The lower catch that holds a meter on a 35 mm rail. Datum: centre of the meter's back; x across, y up, z forward; catch at rest.
- Rail: lower edge y −17.35, lip z 4.5 to 5.5. It should hold the catch slightly off its stop, so that the spring clamps it.
- Housing channel, open below at y −50: x ±9.65, widening to ±9.9 at the mouth, z 1.55 to 9.75, open at the back over x ±7.5. Its end wall at y −19.4, forward of z 5.5, is the stop. Side pockets reach x ±11.2 from y −41.55 to −35.
- Coil spring, 5 mm across, axis z 7.3, 14 long as fitted, compressible to 9. It stands on a 1.6 mm wide fin at y −35.9, goes in from the back, and gives 8 to 12 N.

Pressing the meter on must push the catch aside. A screwdriver pulls it down 2.5 mm. It carries 50 N from the lip, up to 55 °C. 50,000 yearly.

Dry sliding and springy barbs point to acetal. Everything is shaped to leave a two-plate tool without slides.

A plate 19 mm wide and 2.5 mm thick runs in the channel. Its nose reaches 1.1 mm behind the lip and slopes at the back, so pressing the meter home drives it down. A shoulder in front of the nose meets the rail's edge and holds the slider 0.4 mm off its stop. The 50 N bends the plate across the channel's 15 mm opening: 50 × 15 / 8 = 94 N·mm on a strip of about 6 × 2.5 mm beside the spring's window gives some 15 MPa.

Two side arms, 12 mm long and 1.2 mm thick, end in 0.9 mm barbs. They spring in at assembly, with about 0.7 % strain, and stop the stroke at 2.5 mm in the pockets.

A 9 mm window in the plate lets the squeezed spring in, and ribs beside it keep the spring straight. The tab stands 4 mm out of the housing with a 6 × 1.6 mm slot for the screwdriver.

CAD program (CadQuery, mm):

```python
"""Rail slider."""

import cadquery as cq

END = 50
DRAFT = 0.5
PLAY = 0.2
RAIL_W = 35
RAIL_Z = 5.5
LIP_Z = 4.2
RAIL_Y = 35.3 / 2
RECESS_Y = -19.4
GRIP = 0.4
BITE = 1.1
SHOULDER_Y = RAIL_Y - RAIL_W + GRIP
SLIDER_X, SLIDER_END, SLIDER_BACK, SLIDER_FRONT, CHEEK = 9.5, -54, 1.7, 9.6, 2.5
ARM_ROOT = -27
ARM_TIP = -39
ARM_T = 1.2
ARM_BARB = 0.9
FIN_W = 1.6
SPRING_D = 5
SPRING_L = 14
SPRING_TOP = RECESS_Y - CHEEK
SPRING_FOOT = SPRING_TOP - SPRING_L


def block(x, y, z, draft=DRAFT):
    """A block over the ranges x and y at z[0], which narrows toward z[1]."""
    return (
        cq.Workplane("XY", origin=(sum(x) / 2, sum(y) / 2, z[0]))
        .rect(x[1] - x[0], y[1] - y[0])
        .extrude(z[1] - z[0], taper=draft)
    )


ribs, inner, pocket = (LIP_Z, SLIDER_FRONT), SLIDER_X - CHEEK, SPRING_D / 2 + PLAY
slider = (
    cq.Workplane("YZ")
    .polyline([(SLIDER_END, SLIDER_BACK), (RECESS_Y - 1, SLIDER_BACK), (-RAIL_Y, SLIDER_BACK + 0.5),
               (SHOULDER_Y + BITE, LIP_Z - 0.3), (SHOULDER_Y + BITE, LIP_Z), (SLIDER_END, LIP_Z)])
    .close()
    .extrude(SLIDER_X)
)
tab = block((inner, SLIDER_X), (SLIDER_END, ARM_TIP - ARM_T), ribs).faces("<Y").edges("<X").chamfer(0.5)
# Cheek, spring seat, shoulder under the rail, spring guide and spring bed
slider = (
    slider.union(tab)
    .union(block((inner, SLIDER_X), (ARM_ROOT, RECESS_Y), ribs))
    .union(block((FIN_W / 2 + 0.3, SLIDER_X), (SPRING_TOP, RECESS_Y), ribs))
    .union(block((FIN_W / 2 + 0.3, SLIDER_X), (SPRING_TOP, SHOULDER_Y), (LIP_Z, RAIL_Z - PLAY)))
    .union(block((pocket, pocket + 1.5), (SPRING_FOOT - 1, RECESS_Y), ribs))
    .union(block((FIN_W / 2 + 0.3, pocket + 1), (SPRING_FOOT - 1, SPRING_TOP + 1), (LIP_Z, LIP_Z + 0.8)))
)
# Barbed arm that ends the stroke
barb = cq.Sketch().polygon([
    (SLIDER_X - 0.3, ARM_TIP), (SLIDER_X + ARM_BARB, ARM_TIP), (SLIDER_X + ARM_BARB, ARM_TIP + 0.6),
    (SLIDER_X - 0.3, ARM_TIP + 4), (SLIDER_X - 0.3, ARM_TIP),
])
lip = cq.Workplane("XY", origin=(0, 0, LIP_Z))
slider = (
    slider.cut(block((inner, SLIDER_X - ARM_T), (ARM_TIP, ARM_ROOT), (0, LIP_Z), 0))
    .cut(block((inner, SLIDER_X), (ARM_TIP - ARM_T, ARM_TIP), (0, LIP_Z), 0))
    .union(block((SLIDER_X - ARM_T, SLIDER_X), (ARM_TIP, RECESS_Y), ribs))
    .union(lip.placeSketch(barb).extrude(SLIDER_FRONT - LIP_Z, taper=DRAFT))
    .union(lip.placeSketch(barb).extrude(SLIDER_BACK - LIP_Z))
    .cut(block((0, pocket), (SPRING_TOP - 10.5, SPRING_TOP - 1.5), (0, RAIL_Z), 0))  # the squeezed spring goes in here
    .cut(block((0, 3), (SLIDER_END + 2.4, -END), (0, LIP_Z), 0))  # screwdriver slot
)

result = slider.union(slider.mirror("YZ"))
```
